- Links the rear end of a hydraulic balancer to its pivot pin on a robot's column.
- Datum: the pivot's axis; x runs along the cylinder.
- Roller bearing on the pin: 80 mm outside, 40 wide, centred on the cylinder's axis. A shoulder on the pin and a spacer on the other side locate its inner ring.
- Room along the pin: 110 mm, between a fixed boss and a cap.
- Cylinder: a round flange, 150 across and 20 thick, whose face lies at x = 125. It has four clearance holes for M10, at ±22 along the pin and ±58 across it.
- An accumulator lies over the cylinder: from x = 55 on, nothing may stand higher than 78 above the axis.
- Load: a steady pull of up to 85 kN along x, while the cylinder swings through 40°.
- 5 a year, indoors.

85 kN must pass from a bearing to four screws in 125 mm. A solid S355 block, milled to profile, does it with no weld in the load path.

The eye is 80 mm wide. That gives the screws at ±22 enough metal on both sides and leaves 15 mm free to each side in the slot. Round the bearing the wall is 34 mm, so the net section sees 85,000 / (2 × 34 × 80) = 16 MPa. Toward the cylinder the block widens to 150 mm, level with the flange and 3 mm under the accumulator.

The bore is 79.94 mm, so the bearing's outer ring is pressed in, with a lead-in at one end. Each M10 thread is 22 mm deep and carries 21 kN: 367 MPa in the screw. Class 10.9 lets the clamping force stay well above that.

The part in CadQuery (millimetres):

```python
"""Rear eye."""

import math
import cadquery as cq

PITCH = 1.5  # M10
GRIP = 0.03
LEAD = 1  # lead-in chamfer

PIN_D = 50
BARREL_X = (125, 505)
REAR_EYE_R = 74
REAR_EYE_W = 80
ROLLER = (PIN_D, 80, 40)  # sealed roller bearing NNF 5010

# blank
blank = (
    cq.Workplane("XZ")
    .polyline([(BARREL_X[0], -75), (BARREL_X[0], 75), (0, REAR_EYE_R - 2), (0, 2 - REAR_EYE_R)])
    .close()
    .extrude(REAR_EYE_W / 2, both=True)
    .edges("|Y and >X")
    .fillet(3)
    .union(cq.Workplane("XZ").circle(REAR_EYE_R).extrude(REAR_EYE_W / 2, both=True))
)

# bearing seat
body = (
    blank.faces("<Y")
    .workplane(origin=(0, 0, 0))
    .hole(ROLLER[1] - 2 * GRIP)
    .faces("<Y")
    .edges("%CIRCLE")
    .edges(cq.selectors.RadiusNthSelector(1))
    .chamfer(LEAD)
)

# barrel screws
d, depth = 10, 22
drill_d = 8.5
deep = depth + 3 * PITCH
point = drill_d / 2 / math.tan(math.radians(59))
screw_hole = (
    cq.Workplane("XY", origin=(BARREL_X[0], 0, 0))
    .polyline(
        [
            (0, 0),
            (0, d / 2),
            (-depth, d / 2),
            (-depth, drill_d / 2),
            (-deep, drill_d / 2),
            (-deep - point, 0),
        ]
    )
    .close()
    .revolve(360, (0, 0, 0), (1, 0, 0))
)
for y in (-22, 22):
    for z in (-58, 58):
        body = body.cut(screw_hole.translate((0, y, z)))

result = body
```
